- Covers one edge of a valve blade that rises out of the body between two upright plates. Two per valve, 3,000 a year.
- Heights from the pipe's axis; widths from the centre line; depth from the blade's mid-plane.
- Blade: 9 mm thick. Fully raised, its edge is 82 mm out up to a height of 308, narrows to 72 mm out at 324, and ends at 368.
- Plates: their side faces are 49 mm out at height 425 and lean outward by 2.5° going down, to height 231. Each face spans about 20 to 38 mm from the mid-plane.
- Fixing: M4 threads in those faces, 31 mm from the mid-plane, 34 and 175 mm down the edge from the top.
- The body's top is at 174.
- Between the plates an air cylinder drives the blade with about 8 kN, through a clevis 30 mm square with a lock nut on top. With the blade down, the clevis's underside is at 187. With it raised, the nut's top is at 398, and the cylinder's block starts at 402.5, its sides 41 mm out.
- It takes knocks and hosing, no working load.

With only knocks to take, 1.5 mm sheet will do. I choose stainless 304, because a thin cover that gets hosed and scuffed would soon rust through chipped paint. It is laser cut and folded with one bend radius, 1.5 mm.

The section is a hat. Its nose is 89 mm out and 18 mm wide, which leaves 5.5 mm beyond the blade's edge and 3 mm on each side of its faces. Two feet lie on the plates' side faces and follow their 2.5° lean. Four 5.5 mm holes give the M4 screws room to take up the spread between two separately bolted plates.

The nose runs from 178 to 389 mm, and from there the walls slope in to the plates, above the raised blade. The walls and feet run down to 178 mm too, which leaves 4 mm above the body to let dirt wash out. A nose that ends at 214, with feet that end with the plates' side faces at 231, leaves 40 mm open above the body, and 57 mm beside the nose. There a hand can reach in to where the blade's shoulders and the clevis come down on the body, and a warning is not enough against 8 kN. Below 231 the feet stand free, with a gap of about 8 mm to the plates; that lets in a fingertip, but the clevis is some 40 mm further in.

A tongue closes the top. Without it, a slot 15 mm wide between the sloping walls lets a finger in to the lock nut, which rises to 4.5 mm below the cylinder's block. Where the walls end, a gap 9 mm wide is then also open between the feet and the block's side. The tongue is 54 mm long and folded in from the nose's upper end along the slope, which brings it to 2 mm from the block. It is 12 mm wide, like the flat of the nose, which leaves 2 mm to each wall, and 36 mm wide over its last 12 mm to cover the gap; that end fits into the 40 mm between the plates' side faces.

CAD program (OpenSCAD, mm):

```openscad
// Guard. Origin: on the centre line and the blade's mid-plane, level with the top edge of the plates (the yoke), 425 mm above the pipe's axis.

$fn = 96;
eps = 0.01;

PAD_Z = 42;
YOKE_TOP = 425;
YOKE_T = 4;
YOKE_R = 4;
YOKE_W = 98;
YOKE_TAPER = 2.5;
GUARD_T = 1.5;
GUARD_R = 1.5;
GUARD_X = 89;
GUARD_W = 18;
GUARD_BOTTOM = 178;
GUARD_NOSE_TOP = 389;
GUARD_DROP = 15;
TONGUE_L = 52;  // length beyond its bend
TONGUE_ANGLE = 57.2;  // the bend lays it along the walls' slope
TIP_L = 12;  // the tongue's wide end, between the plates' side faces
TIP_W = 36;
SCREW_Z = 31;
SCREW_DROPS = [34, 175];
SCREW_CLEAR = 5.5;
FOLD = YOKE_W / 2 - YOKE_T - YOKE_R;  // where the yoke's edge starts to bend
FOLD_OUT = YOKE_R + YOKE_T;
GUARD_EDGE = PAD_Z - YOKE_R;

// A point beside the yoke's slanted edge.
function on_fold(out, down) = [
    FOLD + out * cos(YOKE_TAPER) + down * sin(YOKE_TAPER),
    out * sin(YOKE_TAPER) - down * cos(YOKE_TAPER)
];

// The point at height y on a line beside the yoke's slanted edge.
function fold_at(out, y) =
    let (p = on_fold(out, 0))
    [p[0] + (p[1] - y) * tan(YOKE_TAPER), y];

// The point at an angle on a bend's arc.
function on_bend(centre, radius, angle) = centre + radius * [cos(angle), sin(angle)];

// The points along a bend's arc, from one angle to another.
function bend_arc(centre, radius, from, to) =
    let (steps = ceil($fn * abs(to - from) / 360))
    [for (i = [0:steps]) on_bend(centre, radius, from + (to - from) * i / steps)];

GUARD_ROOT = FOLD_OUT + GUARD_T + GUARD_R;
GUARD_NOSE = GUARD_X - GUARD_T - GUARD_R;

inside = GUARD_W / 2 - GUARD_T;
outer_r = GUARD_R + GUARD_T;

nose_bend = [GUARD_NOSE, inside - GUARD_R];
root_bend = [GUARD_ROOT, GUARD_W / 2 + GUARD_R];
foot_end = (on_fold(GUARD_ROOT, 0)[1] + YOKE_TOP - GUARD_BOTTOM) / cos(YOKE_TAPER);  // down the yoke's edge, level with the walls' lower end
tongue_bend = [GUARD_NOSE, GUARD_NOSE_TOP - YOKE_TOP];

// The point on a face of the tongue, at a length from its bend.
function on_tongue(radius, along) =
    on_bend(on_bend(tongue_bend, radius, TONGUE_ANGLE), along, TONGUE_ANGLE + 90);

// Places children in the frame of the yoke's slanted edge.
module on_yoke_edge() {
    translate([FOLD, 0, 0]) rotate(YOKE_TAPER) children();
}

// The flat of one wall of the guard, anticlockwise from the foot of its nose.
module guard_wall() {
    bottom = GUARD_BOTTOM - YOKE_TOP;
    polygon([
        [GUARD_NOSE, bottom],
        [GUARD_NOSE, GUARD_NOSE_TOP - YOKE_TOP],
        on_fold(GUARD_ROOT, GUARD_DROP),
        fold_at(GUARD_ROOT, bottom)
    ]);
}

module wall() {
    translate([0, 0, inside]) linear_extrude(GUARD_T) guard_wall();
}

module nose() {
    translate([0, GUARD_NOSE_TOP - YOKE_TOP, 0])
        rotate([90, 0, 0])
            linear_extrude(GUARD_NOSE_TOP - GUARD_BOTTOM)
                polygon(concat(
                    [[GUARD_X, -eps]],
                    bend_arc(nose_bend, outer_r, 0, 90),
                    [[GUARD_NOSE - eps, GUARD_W / 2], [GUARD_NOSE - eps, inside]],
                    bend_arc(nose_bend, GUARD_R, 90, 0),
                    [[GUARD_X - GUARD_T, -eps]]
                ));
}

module flange() {
    on_yoke_edge()
        translate([0, -GUARD_DROP, 0])
            rotate([90, 0, 0])
                linear_extrude(foot_end - GUARD_DROP)
                    polygon(concat(
                        [[FOLD_OUT, GUARD_EDGE]],
                        bend_arc(root_bend, outer_r, 180, 270),
                        [[GUARD_ROOT + eps, inside], [GUARD_ROOT + eps, GUARD_W / 2]],
                        bend_arc(root_bend, GUARD_R, 270, 180),
                        [[FOLD_OUT + GUARD_T, GUARD_EDGE]]
                    ));
}

module tongue() {
    linear_extrude(2 * (inside - GUARD_R), center = true)  // as wide as the flat of the nose
        polygon(concat(
            [tongue_bend + [outer_r, -eps]],
            bend_arc(tongue_bend, outer_r, 0, TONGUE_ANGLE),
            [on_tongue(outer_r, TONGUE_L), on_tongue(GUARD_R, TONGUE_L)],
            bend_arc(tongue_bend, GUARD_R, TONGUE_ANGLE, 0),
            [tongue_bend + [GUARD_R, -eps]]
        ));
}

module tip() {
    linear_extrude(TIP_W, center = true)
        polygon([
            on_tongue(GUARD_R, TONGUE_L - TIP_L),
            on_tongue(outer_r, TONGUE_L - TIP_L),
            on_tongue(outer_r, TONGUE_L),
            on_tongue(GUARD_R, TONGUE_L)
        ]);
}

module screws() {
    on_yoke_edge()
        for (down = SCREW_DROPS)
            translate([FOLD_OUT, -down, SCREW_Z])
                rotate([0, 90, 0])
                    cylinder(d = SCREW_CLEAR, h = 4 * GUARD_T, center = true);
}

module guard() {
    for (side = [0, 1])
        mirror([0, 0, side]) {
            wall();
            nose();
            difference() {
                flange();
                screws();
            }
        }
    tongue();
    tip();
}

guard();
```
